The front of a laser cutter's cabin leans back by 10 degrees. We need the post at the right of its door, 200 a year.

Datum: the hinge axis, 2045 mm above the floor, where it meets the side of the opening. Measure down the slope, and in or out square to it. The post stands on the floor and may rise to the roof at 2340 mm. Front plates are welded to it 48 mm out.

A 25 mm hinge rod ends on the post, held by an M10 screw along the axis that must be reachable from the far side. A gas spring pushes with 1100 N on a 20 mm stud, 465 down and 41 in. A door switch needs two M4 threads, 870 down, 24 and 44 in. An M6 earth point goes on the far side, about 390 mm above the floor.

One straight hollow section can be post, hinge bearing and spring anchor. I take 60 x 120 x 3 in S235 with its deep side in line with the door's pull. Even if the spring pushed square to the post, 1100 N x 0.467 m = 514 N m would give only 16 MPa.

The tube is sawn square at the top, 230 mm above the hinge, and at 10 degrees at the foot, so that it stands flat on the floor.

The hinge screw passes an 11 mm hole in the near wall, and its head goes in through a 22 mm hole in the far wall. The stud's 20.25 mm hole goes through both walls: welded at two places 60 mm apart, the stud cannot tear a 3 mm wall by tilting. The switch and earth holes take blind rivet nuts, as the wall is too thin for good threads. All holes are drilled in a jig.

The model, in build123d:

```python
"""Right jamb. The origin lies on the hinge axis at the middle of the door, so the brief's datum is at x = 1115; x runs to the right, y up the slope, z outward."""

import math
from itertools import product as combinations
from build123d import *

X, Y, Z = Vector(1, 0, 0), Vector(0, 1, 0), Vector(0, 0, 1)
CUT, STANDING = Mode.SUBTRACT, (Align.CENTER, Align.CENTER, Align.MIN)
CLEAR = {3: 3.4, 4: 4.5, 5: 5.5, 6: 6.6, 8: 9, 10: 11, 12: 13, 16: 17.5}
RIVET_NUTS = {4: (6.1, 8.5, 4.5), 5: (7.1, 10, 5.5), 6: (9.1, 11, 6.5), 8: (11.1, 15, 8)}  # hole, length as set, thread length
NUT_HOLE = {m: sizes[0] for m, sizes in RIVET_NUTS.items()}


def at(x=0, y=0, z=0, up=Z, along=None):
    return Plane((x, y, z), x_dir=along, z_dir=up).location


def both(size, middle=0):
    return [middle + size, middle - size]


def grid(xs, ys, zs):
    return [Vector(p) for p in combinations(*[v if isinstance(v, (list, tuple)) else [v] for v in (xs, ys, zs)])]


def shifted(points, way):
    return [p + way for p in points]


HINGE_Z = 2045
LEAN = 10
FRONT = Pos(0, 0, HINGE_Z) * Rot(90 - LEAN, 0, 0)
OPENING = 1115
FACE = 50
FASCIA_T = 2


def slope(z, out=FACE):
    """How far up the slanted front the height z lies."""
    return (z - HINGE_Z - out * math.sin(math.radians(LEAN))) / math.cos(math.radians(LEAN))


JAMB_TUBE, JAMB_TOP = (60, 120, 3), 230
JAMB_EARTH = Vector(OPENING + JAMB_TUBE[0], slope(400), -12)
STRUT_FOOT = 467
STRUT_SKEW = 5
STRUT_LINE = -Y.rotate(Axis.X, STRUT_SKEW)  # both pins lie on it when the door is shut
LOCK_U = -870
LOCK_SCREWS = grid(0, 0, [-24, -44])


def rect(xs, ys, r=0):
    return [(x, y, r) if r else (x, y) for x, y in ((xs[0], ys[0]), (xs[1], ys[0]), (xs[1], ys[1]), (xs[0], ys[1]))]


def outline(corners):
    """A face through corners (x, y) or (x, y, radius)."""
    points = [tuple(c[:2]) for c in corners]
    if sum(a[0] * b[1] - a[1] * b[0] for a, b in zip(points, points[1:] + points[:1])) < 0:
        points.reverse()
    with BuildSketch(mode=Mode.PRIVATE) as face:
        Polygon(*points, align=None)
        for radius in sorted({c[2] for c in corners if len(c) > 2}):
            spots = [c[:2] for c in corners if c[2:] == (radius,)]
            fillet([v for v in face.vertices() if any(math.dist((v.X, v.Y), p) < 1e-4 for p in spots)], radius)
    return face.sketch


def slab(corners, span, plane=Plane.XY, mode=Mode.ADD):
    """Extrudes an outline between two heights over a plane."""
    extrude(plane.offset(min(span)) * outline(corners), amount=abs(span[1] - span[0]), dir=plane.z_dir, mode=mode)


def across(corners, ys, mode=Mode.ADD):
    """Extrudes an outline in x and z between two values of y."""
    slab(corners, (-ys[0], -ys[1]), Plane.XZ, mode)


def along(corners, xs, mode=Mode.ADD):
    """Extrudes an outline in y and z between two values of x."""
    slab(corners, xs, Plane.YZ, mode)


def tube(section, axis, span, middle=(0, 0)):
    """A hollow section along x, y or z; its width and height lie on the other two axes, in their order."""
    w, h, wall = section
    make = {"x": along, "y": across, "z": lambda corners, zs, mode: slab(corners, zs, mode=mode)}[axis]
    make(rect(both(w / 2, middle[0]), both(h / 2, middle[1]), 2 * wall), span, Mode.ADD)
    make(rect(both(w / 2 - wall, middle[0]), both(h / 2 - wall, middle[1]), wall), span, CUT)


def rods(points, way, d, length, mode=Mode.ADD):
    with Locations(*[at(*p, up=way) for p in points]):
        Cylinder(d / 2, length, align=STANDING, mode=mode)


def holes(points, way, d, depth):
    rods(points, way, d, depth, CUT)


w, d, wall = JAMB_TUBE
with BuildPart() as jamb:
    tube(JAMB_TUBE, "y", (slope(-50), JAMB_TOP), (OPENING + w / 2, FACE - FASCIA_T - d / 2))
    split(bisect_by=Plane(FRONT.inverse()))  # it stands flat on the floor
    holes(grid(OPENING, 0, 0), X, CLEAR[10], wall)
    holes(grid(OPENING + w, 0, 0), -X, 22, wall)  # way for the rod's screw
    holes(shifted(LOCK_SCREWS, Vector(OPENING, LOCK_U, 0)), X, NUT_HOLE[4], wall)
    holes([X * OPENING + STRUT_LINE * STRUT_FOOT], X, 20.25, w)  # the strut's stud is welded into both walls
    holes([JAMB_EARTH], -X, NUT_HOLE[6], wall)

result = jamb.part
```
